Design the moving block of a small screw-driven slide. A drone dock uses seven, so 840 are needed a year.

- Datum: middle of the guide block's top; x along travel, z up.
- It sits on a 12 mm guide block, 45.4 x 27 mm, with four M3 threads on a 20 mm square.
- The lead screw runs along x at z = 14. Its nut has a 10.2 mm body, and a 22 mm flange against the +x end, with two M3 holes 16 mm apart, level.
- Loads bolt on at z = 28, with four M4 on a 36 mm square. Some hang on the +y side instead, with M4 at x = 0, z = 6 and 22.
- Worst load on the side screws: 100 N peak along x, 157 mm above the datum. Through the top screws, a block and its twin share 200 N peak, along x or y, 270 mm above the datum.
- A rubber buffer with an M3 stud sits on the +x end at y = 16, z = 8. An inductive switch looks at the -x end at y = -16, z = 14, and a buffer on the slide's end wall stops that end at y = 16, z = 14.
- A twin may run alongside, 49 mm away.

One block has to join guide, nut and load in any of seven places, so it carries every hole pattern. It is milled from 6061 to 46 x 48 x 28 mm. The 48 mm width leaves 1 mm to a twin alongside.

A slot 10.6 mm wide and 19.3 mm high, open below, lets the block straddle screw and nut. The guide's M3 screws go down 6.2 mm counterbores to a seat 9 mm above the guide, so short screws do. Between counterbore and slot 1.6 mm of wall remains.

The +y side sees the hardest case; a screw on top takes 200 x 242 / (2 x 2 x 36) = 336 N at most. The load acts 151 mm above the lower of the two screws there, which are 16 mm apart. Alone they would take 100 x 151 / 16 = 944 N on the upper one, or about 122 MPa of shear on an M4 core. Their threads are 9.5 mm deep.

The core would bear that, but the clamp wouldn't. A stainless M4 presses with about 2.6 kN, which at a friction of 0.2 holds 520 N. At the peak the load would slip in its 4.5 mm holes, and lean by up to 143 x 0.5 / 16 = 4.5 mm where it pushes. So the +y side has two holes for 4 mm dowels, reamed to 4.03 mm and 8 mm deep, at x = -9 and 9, z = 14. They end 2.9 mm short of the counterbores. Each dowel takes 100 x 143 / 18 = 794 N, or 63 MPa of shear, and the screws only clamp. The play of 0.03 mm leaves a lean of 143 x 0.03 / 18 = 0.24 mm.

The dowels, 4 x 16 mm, are pressed into the part that pushes until 7 mm stand out, so the other blocks keep a flat side. That part's designer is asked for two holes to match, level and 18 mm apart, midway between its screws, reamed for a press fit and at least 9 mm deep.

The -x end stays solid beside the slot, as a target for the switch and a face for the buffer.

The model, in build123d:

```python
"""Carriage."""

from functools import cache
from build123d import *

SLIDE_AXIS = 31
SLIDE_SIDE = 16
CARRIAGE, CARRIAGE_Z, BLOCK_SCREWS, CARRIAGE_SCREWS, SIDE_SCREWS, LEAD_NUT_PCD = (46, 48, 28), 17, 20, 36, (6, 22), 16
PITCH = {3: 0.5, 4: 0.7, 5: 0.8, 6: 1, 8: 1.25, 10: 1.5, 20: 2.5}
CLEAR = {3: 3.4, 4: 4.5, 5: 5.5, 6: 6.6, 8: 9, 10: 11, 20: 21}
UP, DOWN = (Align.CENTER, Align.CENTER, Align.MIN), (Align.CENTER, Align.CENTER, Align.MAX)


def corners(a, b):
    """The corners of a centred rectangle."""
    return [(x, y) for x in (-a / 2, a / 2) for y in (-b / 2, b / 2)]


def facing(point, normal):
    return Plane(point, z_dir=normal).location


def from_above(points, z):
    return [Pos(x, y, z) for x, y in points]


def drill(places, d, depth):
    """Holes into the face under each place."""
    with Locations(*places), Locations((0, 0, 0.5)):
        Cylinder(d / 2, depth + 0.5, align=DOWN, mode=Mode.SUBTRACT)


def tap(places, size, depth):
    """Blind threads, drilled three pitches deeper."""
    drill(places, size, depth)
    drill(places, round(size - PITCH[size] + 0.01, 1), depth + 3 * PITCH[size])


CARRIAGE_FIXINGS = corners(CARRIAGE_SCREWS, CARRIAGE_SCREWS)
CARRIAGE_SEAT, NUT_SLOT, BUMPER_UP = 9, 10.6, 8
SIDE_DOWELS, SIDE_DOWEL_D, SIDE_DOWEL_DEEP = (-9, 9), 4, 8  # level, midway between the side screws; they take the push


def block_screws(blocks):
    return [(at + x, y) for at in blocks for x, y in corners(BLOCK_SCREWS, BLOCK_SCREWS)]


def carriage(blocks):
    """Sits on MGN12H blocks and straddles the lead screw's nut; its load is screwed on over the first block."""
    length, width, height = CARRIAGE[0] * len(blocks), *CARRIAGE[1:]
    axis = SLIDE_AXIS - CARRIAGE_Z
    with BuildPart() as body:
        with BuildSketch():
            RectangleRounded(length, width, 2)
        extrude(amount=height)
        Box(length, NUT_SLOT, axis + NUT_SLOT / 2, align=UP, mode=Mode.SUBTRACT)
        drill(from_above(block_screws(blocks), height), CLEAR[3], height)
        drill(from_above(block_screws(blocks), height), 6.2, height - CARRIAGE_SEAT)
        tap(from_above([(blocks[0] + x, y) for x, y in CARRIAGE_FIXINGS], height), 4, 10)
        tap([facing((length / 2, y, axis), (1, 0, 0)) for y in (-LEAD_NUT_PCD / 2, LEAD_NUT_PCD / 2)], 3, 6)
        tap([facing((length / 2, SLIDE_SIDE, BUMPER_UP), (1, 0, 0))], 3, 6)
    return body.part


@cache
def make_carriage():
    with BuildPart() as body:
        add(carriage((0,)))
        tap([facing((0, CARRIAGE[1] / 2, z), (0, 1, 0)) for z in SIDE_SCREWS], 4, 9.5)
        drill([facing((x, CARRIAGE[1] / 2, sum(SIDE_SCREWS) / 2), (0, 1, 0)) for x in SIDE_DOWELS], SIDE_DOWEL_D + 0.03, SIDE_DOWEL_DEEP)  # reamed
    return body.part


result = make_carriage()
```
